The operator watches the dies of a zinc casting machine through a window in its steel hood, about 550 mm from the die, and the pane has to stop small spits of metal at 420 °C without breaking into splinters. It lies in an aluminium frame whose rebate is 184 × 146 mm and 6 mm deep with corners of 4 mm radius, between the frame's lip and a steel sheet, both with openings of 174 × 136 mm. Allow for oil mist and 40 K of warming; 30 hoods are built a year.

Safety decides the material. Polycarbonate is clear and tough, and it doesn't splinter when struck, as glass or acrylic would. A hot spit may mark its surface, so I count the pane as replaceable: it is held by its edges only, with no holes of its own where cracks could start. Oil mist slowly makes polycarbonate brittle, often before anything shows, so the pane must be changed every two years, and at once if it is crazed, cracked or deeply marked.

It measures 183 × 145 mm, which leaves 0.5 mm all round in the rebate. Warmed by 40 K, the long side grows 183 × 0.00007 × 40 = 0.5 mm, half of the 1 mm that it has in all, so the pane doesn't jam and bow. Even pushed fully to one side, it still overlaps the opening by 4 mm at the other.

The 6 mm thickness fills the rebate's depth, and the corners are rounded to 4 mm like the frame's.

It is routed from flat sheet, which keeps the sheet's clear faces and needs no tool for 30 a year.

CAD program (build123d, mm):

```python
"""Hood pane."""

from build123d import *

RIGHT = (1, 0, 0)
BACK = (0, 1, 0)
UP = (0, 0, 1)
WINDOW_W = 208
WINDOW_L = 170
WINDOW_RIM = 17


def outline(corners):
    """A face through corners (u, v) or (u, v, radius)."""
    with BuildSketch() as face:
        Polygon(*[c[:2] for c in corners], align=None)
        for u, v, radius in (c for c in corners if len(c) == 3):
            fillet(face.vertices().sort_by_distance((u, v, 0))[0], radius)
    return face.sketch


def rect(u0, u1, v0, v1, radius=0):
    return [(u, v, radius) if radius else (u, v) for u, v in ((u0, v0), (u1, v0), (u1, v1), (u0, v1))]


def prism(axis, section, start, end, mode=Mode.ADD):
    """A section in (y, z), (x, z) or (x, y), extruded along the axis x, y or z."""
    plane, way = {"x": (Plane.YZ, RIGHT), "y": (Plane.XZ, BACK), "z": (Plane.XY, UP)}[axis]
    extrude(Pos(Vector(way) * start) * (plane * outline(section)), amount=end - start, dir=way, mode=mode)


def window_opening(margin=0):
    x, y = WINDOW_W / 2 - WINDOW_RIM + margin, WINDOW_L / 2 - WINDOW_RIM + margin
    return rect(-x, x, -y, y, 4)


with BuildPart() as pane:
    prism("z", window_opening(4.5), 0, 6)

result = pane.part
```
